The arm swings 90° in a level plane to get under the side rail of a trolley base, then lifts it. All distances are from the pivot.

- Pivot: a 25 mm pin pressed into the arm, which rests on a bronze thrust flange.
- Rail: 30 mm wide, centred 68 mm out, but it can lie up to 13 mm further. The arm carries a bolted plastic pad, 50 x 30 x 6 mm, centred at 71 mm. Beyond 97 mm something must stand up behind the rail so that the loaded arm can't swing out.
- On a lever at 135° to the arm: a cylinder's rod eye on an M16 bolt at 56.6 mm, and a tie rod on an M8 screw at 40 mm. The cylinder gives 1.2 kN.
- Folded, the arm lies along a wall 32 mm from the pivot.
- Before lifting, the rail is 36 mm above the thrust flange.

Load: 1.83 kN down from the rail. 60 a year, damp hall.

Arm and lever lie in one plane, so I cut both as one profile from 20 mm S355 plate. Both faces are then milled to 18 mm, because the thickness sets the pivot's end play. With the 6 mm pad, 12 mm stay free under the rail.

With the rail at its furthest, the load bends the arm with 1.83 kN x 81.5 mm = 149 N m. The weakest place is across the pin bore, where 52 - 25 = 27 mm are left: 149,000 / 1,458 mm³ = 102 MPa. The 26 mm root radius still folds 6 mm clear of the wall.

Away from the root the arm tapers to a 14 mm radius at the tip. An M12 thread there, 107 mm out, takes a cap screw whose head stands up behind the rail. The head is 12 mm high and passes under the rail as the arm swings in, with only 36 - 18 - 12 = 6 mm free. All holes but the bore are tapped through: M5 for the pad, M8 for the tie rod, M16 for the rod eye. The profile therefore works either way up, on both sides of the machine. The bore is reamed, and the arm zinc-plated.

CAD program (FreeCAD, mm):

```python
"""Front arm."""

import math

import FreeCAD as App
import Part
from FreeCAD import Vector

LEAD_IN = 0.5
ARM_T = 18
ARM_L = 107
ARM_ROOT_R = 26
ARM_TIP_R = 14
SWING = 90
LIP_SCREW = (12, 16, 18)  # its head stands at the arm's tip, 6 over the pad, and hooks behind the base's rail
CYLINDER_STROKE = 80
EYE_D = 16
LEVER_L, LEVER_R, TIE_L = CYLINDER_STROKE / 2 / math.sin(math.radians(SWING / 2)), 17, 40
LEVER_ANGLE = 90 + SWING / 2  # from the arm's own line
PIN_D = 25
PAD_SCREW_X = (58, 84)


def holes(d, depth, *points):
    """Holes along z at points, cut both ways from there."""
    return [Part.makeCylinder(d / 2, 2 * depth, Vector(x, y, -depth)) for x, y in points]


def link_outline(a, ra, b, rb):
    """Two circles and the tangents between them."""
    way, lean = math.atan2(b[1] - a[1], b[0] - a[0]), math.acos((ra - rb) / math.dist(a, b))

    def rim(c, r, angle):
        return Vector(c[0] + r * math.cos(angle), c[1] + r * math.sin(angle), 0)

    a1, b1 = rim(a, ra, way - lean), rim(b, rb, way - lean)
    b2, a2 = rim(b, rb, way + lean), rim(a, ra, way + lean)
    edges = [
        Part.LineSegment(a1, b1).toShape(),
        Part.Arc(b1, rim(b, rb, way), b2).toShape(),
        Part.LineSegment(b2, a2).toShape(),
        Part.Arc(a2, rim(a, ra, way + math.pi), a1).toShape(),
    ]
    return Part.Face(Part.Wire(edges))


def rims(part, d, *heights):
    """The circular edges of diameter d at those heights."""
    return [e for e in part.Edges if isinstance(e.Curve, Part.Circle) and abs(2 * e.Curve.Radius - d) < 0.005 and any(abs(e.Curve.Center.z - z) < 0.005 for z in heights)]


def on_lever(length):
    return length * math.cos(math.radians(LEVER_ANGLE)), length * math.sin(math.radians(LEVER_ANGLE))


def arm_blank(lever, end_r):
    """An arm along x with its lever, in one plate."""
    outlines = link_outline((0, 0), ARM_ROOT_R, (ARM_L, 0), ARM_TIP_R), link_outline((0, 0), ARM_ROOT_R, on_lever(lever), end_r)
    arm, crank = [o.translated(Vector(0, 0, -ARM_T / 2)).extrude(Vector(0, 0, ARM_T)) for o in outlines]
    blank = arm.fuse(crank).removeSplitter()
    blank = blank.cut(
        holes(PIN_D, ARM_T, (0, 0))
        + holes(8, ARM_T, on_lever(TIE_L))
        + holes(5, ARM_T, *[(x, 0) for x in PAD_SCREW_X])
        + holes(LIP_SCREW[0], ARM_T, (ARM_L, 0))
    )
    return blank.makeChamfer(LEAD_IN, rims(blank, PIN_D, -ARM_T / 2, ARM_T / 2))


blank = arm_blank(LEVER_L, LEVER_R)
arm = blank.cut(holes(EYE_D, ARM_T, on_lever(LEVER_L)))

result = arm
Part.show(result)
```
